Disinfectant fog rises out of a robot's column into a head with side outlets. This is the head's lower half. Datum: its seat, on the riser's axis.

- It stands on a rubber gasket, Ø96 with a 62 bore.
- A frame plate, its underside 17.8 below the seat, has Ø4.5 holes at radius 39, at 0°, 120° and 240°. Screws can only come from below.
- Riser: Ø60, bore 50, its end 19.8 above the seat, with 4 of upward float. An O-ring, 2.5 cord in a Ø56.2 groove, lies 9 below the end.
- The upper half is polypropylene, Ø176 with a 2.5 wall, its rim 103 above the seat. The joint must be fog-tight.
- A filler cap's Ø40 grip stands at radius 93 and needs finger room.
- A 140 N push acts up to 160 above the seat.
- Condensate must run back into the riser.
- 300 a year.

The upper half is polypropylene, so this one is too, and the two are hot-plate welded. A lip inside the rim stands 0.8 mm clear of the upper wall, and the weld's flash rolls into that gap.

The neck is Ø96, which leaves 25 mm beside the filler's grip, then flares to Ø176 in a hollow curve. Walls are about 2.5 mm.

Inside hangs a socket for the riser, 22 mm deep. Its ledge is 24 above the seat, which leaves the riser its 4 mm of float. From the wall to the 50 mm bore the floor slopes at more than 20°, so condensate drains back.

Three bosses take 3.5 mm tapping screws from below, 38 long, which bite about 20 mm. The push gives 140 × 160 = 22,400 N mm; tilting about the neck's edge, it pulls the worst screw with some 210 N.

All surfaces face either up or down with draft, save two straight edges too short to stick, 1 mm high at the rim and 2.2 mm at the 50 mm bore, so a mould with two plain halves makes it.

The part in build123d (millimetres):

```python
"""Head funnel. Its flat rim is hot-plate welded to the upper half's; the flash rolls into the gap outside the lip."""

import math
from build123d import *

LOW = (Align.CENTER, Align.CENTER, Align.MIN)
PILOT = 2.8  # for 3.5 mm tapping screws


def polar(r, angle):
    """A place in plan, the angle counted from straight ahead toward +x."""
    return r * math.sin(math.radians(angle)), -r * math.cos(math.radians(angle))


NECK_R, NECK_H, NECK_ROUND, HEAD_R, FUNNEL_H, HEAD_WALL = 48, 57, 55, 88, 103, 2.5
FLASH_ROOM = 0.8
HEAD_SCREWS = [polar(39, 120 * k) for k in range(3)]  # driven from under the frame plate, they clamp the head on its gasket
SOCKET_D = 60.3
SOCKET_L = 22
HEAD_LEDGE = 24
RISER_BORE = 50


def outline(points, plane=Plane.XZ):
    """A closed section; a third number rounds that corner."""
    with BuildSketch(plane) as section:
        Polygon(*[p[:2] for p in points], align=None)
        for u, v, *r in points:
            if r:
                fillet(section.vertices().sort_by_distance((u, v, 0))[0], r[0])
    return section.sketch


def turned(points):
    with BuildPart() as body:
        revolve(outline(points), Axis.Z)
    return body.part


with BuildPart() as funnel:
    inner, socket, lip = NECK_R - HEAD_WALL, SOCKET_D / 2, HEAD_R - HEAD_WALL - FLASH_ROOM
    add(turned([
        (NECK_R - 0.8, 0), (NECK_R, NECK_H, NECK_ROUND), (HEAD_R, FUNNEL_H - 1), (HEAD_R, FUNNEL_H),
        (lip, FUNNEL_H), (lip - 0.2, FUNNEL_H + 3), (lip - 1.6, FUNNEL_H + 3), (lip - 1.8, FUNNEL_H - 3),
        (inner, NECK_H + 0.9, NECK_ROUND + HEAD_WALL), (inner - 0.3, HEAD_LEDGE + 11), (RISER_BORE / 2, HEAD_LEDGE + 2.2),
        (RISER_BORE / 2, HEAD_LEDGE), (socket - 0.05, HEAD_LEDGE), (socket + 0.15, HEAD_LEDGE - SOCKET_L + 1), (socket + 0.7, HEAD_LEDGE - SOCKET_L),
        (socket + 2.2, HEAD_LEDGE - SOCKET_L), (socket + 2.5, HEAD_LEDGE + 2.8), (inner - 0.7, HEAD_LEDGE + 8), (inner - 0.35, 0)]))
    with Locations(*HEAD_SCREWS):
        Cone(3.3, 3.6, HEAD_LEDGE + 7, align=LOW)
        Cone(PILOT / 2, PILOT / 2 - 0.25, HEAD_LEDGE + 4, align=LOW, mode=Mode.SUBTRACT)

result = funnel.part
```
